A drone's elevator servo sits inside the stabiliser and has to come out for service from below, with its cover. From the elevator's hinge line, x forward, the output axis lies at x 100, parallel to the hinge and midway between the skins, which are 1 mm thick and leave about 26 mm between them. The servo's case is 35.5 x 15, with the axis 8 mm from its front end and two ear screws 42 apart. The ears bear on a face 12.5 mm to the right of the arm's middle, and the case runs on 21 mm beyond it. Its 29 mm arm, 3 mm thick, points down and swings ±25 degrees outside the skin. The skin's window is 59.8 x 57.6, its middle at x 90 and 15 mm to the right of the arm; behind it a frame leaves 51.2 x 41 free and takes four 2.9 mm tapping screws at ±19.6 and ±24.5 from the middle. Stall torque is 2.4 N m. 120 a year, painted and out in the weather.

The cover must continue a curved skin and also hold a servo on its side. Printing both as one PA12 piece needs no tool, and 120 a year would not pay for one.

The outer sheet is 59.2 x 57, so it lies flush in the window with 0.3 mm all round. Inside the frame's opening it thickens to about 2.6 mm, which also centres it.

Two posts rise from it, 9 mm deep along the hinge, and the servo's ears are screwed to their faces. At stall each ear sees about 2.4 / 0.042 = 57 N from the torque. The servo drops between the posts with 0.3 mm at each end.

The arm swings through a slot 27 x 6. Flat seats, just proud of the curve, give the four cover screws a square face, with 3.3 mm holes.

CAD program (CadQuery, mm):

```python
"""Elevator servo hatch."""

import math
import cadquery as cq

TAIL_WALL = 1.0
BOND = 0.15  # epoxy line between a shell and what it closes on
SIDES = (-1, 1)  # lower and upper skin; also aft and fore, right and left
STAB_LE, STAB_TE = -1222, -1437
STAB_K = 0.12
LIP = 0.3  # height of the inside at the trailing edge
FLAP_CHORD = 47
HINGE_SPAR_W = 12
TAIL_SERVO = dict(length=35.5, width=15, ears=48, pitch=42, down=21, axis=8, top=14)
PUSHROD = 100
ARM_T = 3
HATCH_LAP = (4, 8)
HATCH_GAP = 0.3
BOSS_D = 7.5
SERVO_POST_T = 9
TAPPING_PILOT = 2.3
TAPPING_CLEAR = 3.3


def foil(u):
    """Height of the aerofoil at u of its chord, 0.5 at most: a NACA nose, a parabola and a straight wedge."""
    if u < 0.3:
        return 5 * (0.2969 * math.sqrt(u) - 0.126 * u - 0.3516 * u**2 + 0.2843 * u**3 - 0.1036 * u**4)
    return 0.5 - (u - 0.3) ** 2 / 0.8 if u < 0.7 else 1 - u


def height(x, side):
    """z of the inside of the upper (1) or lower (-1) skin."""
    chord = STAB_LE - STAB_TE
    u = (STAB_LE - x) / chord
    return side * (STAB_K * chord * foil(u) + LIP * math.sqrt(u))


servo = TAIL_SERVO
servo_middle = servo["axis"] - servo["length"] / 2
seat_y = ARM_T / 2 - servo["top"]  # the face on which the servo's ears lie, along the hinge

# Middle (x, y) and half sizes (a, b) of the opening that a servo on its hatch goes through
y0, y1 = seat_y - servo["down"] - 2, ARM_T / 2 + 4
x, y = PUSHROD + servo_middle, (y0 + y1) / 2
a, b = servo["ears"] / 2 + 1.6, (y1 - y0) / 2


def hatch_block(lap=(0, 0), grow=0):
    """The hatch's outline, as a tall block."""
    return (
        cq.Workplane("XY", origin=(x, y, 0))
        .rect(2 * (a + lap[0] + grow), 2 * (b + lap[1] + grow))
        .extrude(40, both=True)
        .edges("|Z")
        .fillet(3 + grow)
    )


def skin_z(x, side, grow):
    """z of the face that lies grow outside the inside of a skin, about the hinge."""
    z = lambda at: height(STAB_TE + FLAP_CHORD + at, side)
    return z(x) + side * grow * math.hypot(1, (z(x + 0.1) - z(x)) / 0.1)


def layer(low, top):
    """What lies between two such faces (side, grow), from the hinge spar to past the servo."""
    xs = [HINGE_SPAR_W + (x + a) * n / 16 for n in range(17)]
    lower, upper = [[(at, skin_z(at, *face)) for at in xs] for face in (low, top)]
    return (
        cq.Workplane("XZ")
        .moveTo(*lower[0])
        .spline(lower[1:], includeCurrent=True)
        .lineTo(*upper[-1])
        .spline(upper[-2::-1], includeCurrent=True)
        .close()
        .extrude(60, both=True)
    )


# Flat seats (x, y, z) just proud of the skin
hatch_screws = [
    (x + i * (a - 6), y + j * (b + HATCH_LAP[1] / 2), round(skin_z(x + i * (a - 6), -1, TAIL_WALL) - 0.6, 1))
    for i in SIDES
    for j in SIDES
]

cover = hatch_block(HATCH_LAP).intersect(layer((-1, TAIL_WALL), (-1, -BOND)))
plug = hatch_block(grow=-HATCH_GAP).intersect(layer((-1, TAIL_WALL / 2), (-1, -BOND - 1.5)))

posts = (
    cq.Workplane("XY")
    .box(2 * (a - 0.6), SERVO_POST_T, 40 + servo["width"] / 2, centered=(True, False, False))
    .translate((x, seat_y - SERVO_POST_T, -40))
)
servo_room = (
    cq.Workplane("XY")
    .box(servo["length"] + 0.6, 100, 40 + servo["width"] / 2 + 0.3, centered=(True, True, False))
    .translate((x, seat_y, -servo["width"] / 2 - 0.3))
)
posts = posts.cut(servo_room).intersect(layer((-1, 0), (1, 0)))

seats = cq.Workplane("XY").pushPoints(hatch_screws).cylinder(1, (BOSS_D - 1) / 2, centered=(True, True, False))
screw_holes = cq.Workplane("XY").pushPoints(hatch_screws).cylinder(4, TAPPING_CLEAR / 2, centered=(True, True, False))
ear_holes = (
    cq.Workplane("XZ", origin=(x, seat_y, 0))
    .pushPoints([(s * servo["pitch"] / 2, 0) for s in SIDES])
    .circle(TAPPING_PILOT / 2)
    .extrude(SERVO_POST_T)
)
# the arm swings in this slot
arm_slot = cq.Workplane("XY", origin=(PUSHROD, 0, 0)).rect(27, ARM_T + 3).extrude(-30).edges("|Z").fillet(2)

result = cover.union(plug).union(posts).union(seats).cut(screw_holes).cut(ear_holes).cut(arm_slot)
```
